- It leads oil along the outside of a hydraulic cylinder, from the connection block at one end to a stub near the other, to pull the rod in.
- Datum: z along the cylinder's axis; x and y across it. The cylinder is 95 mm outside.
- Start: the block's side face at x = 68, y = 36, z = 112, looking along y.
- End: the stub's face at x = 0, y = 66, z = 393.5, looking back toward the block.
- Both neighbours can have a shallow socket to suit.
- 300 bar, peaks of 345 bar; 26 L/min.
- It rides on a scrap grapple, so no joint may shake loose, and mud must not pack behind it.
- Make 600 a year.

A hose here would need two more fittings, and scrap would cut it. A steel pipe welded at both ends has nothing to loosen.

The tube is S235, 12 mm outside with a 2 mm wall. Its 8 mm bore carries 26 L/min at 8.6 m/s. At 300 bar the hoop stress is 30 × (6² + 4²) / (6² − 4²) = 78 MPa, low enough for mild steel, which bends and welds easily.

Two square bends on a 22 mm radius do the whole route: out of the block, across to the cylinder's side, then straight along it. Between the bends 24 mm stay straight for the bender's clamp.

The long leg runs 66 mm from the axis, which leaves 12.5 mm between pipe and cylinder for mud to fall through. The ends reach 4 and 5 mm into their sockets, so the pipe holds its place for welding.

The model, in build123d:

```python
"""Side pipe."""

from functools import cache
from build123d import *

STROKE = 199
EYE_FOOT = 55
CAP_L = 80
CAP_SPIGOT = 8
TUBE_AT = EYE_FOOT + CAP_L
CUSHION_L = 16
PISTON_BODY = 44
PISTON_AT = TUBE_AT + CAP_SPIGOT + STROKE - CUSHION_L
GLAND_AT = PISTON_AT + CUSHION_L + PISTON_BODY
GLAND_DUCT = (68, 14, 11)
BLOCK_W = 72
BLOCK_PORT_X = 68
PIPE_D, PIPE_WALL, PIPE_R, PIPE_Y, PIPE_AT = 12, 2, 22, 66, 112
PIPE_SOCKET = 4
STUB_D = 24
STUB_AT = GLAND_AT + GLAND_DUCT[1] + GLAND_DUCT[2] / 2
PIPE_CORNERS = ((BLOCK_PORT_X, BLOCK_W / 2 - PIPE_SOCKET, PIPE_AT), (BLOCK_PORT_X, PIPE_Y, PIPE_AT), (0, PIPE_Y, PIPE_AT),
                (0, PIPE_Y, STUB_AT - STUB_D / 2 + PIPE_SOCKET + 1))


@cache
def make_side_pipe():
    with BuildPart() as piece:
        with BuildLine() as way:
            FilletPolyline(*PIPE_CORNERS, radius=PIPE_R)
        with BuildSketch(Plane(PIPE_CORNERS[0], z_dir=(0, 1, 0))):
            Circle(PIPE_D / 2)
            Circle(PIPE_D / 2 - PIPE_WALL, mode=Mode.SUBTRACT)
        sweep(path=way.wire())
    return piece.part


result = make_side_pipe()
```
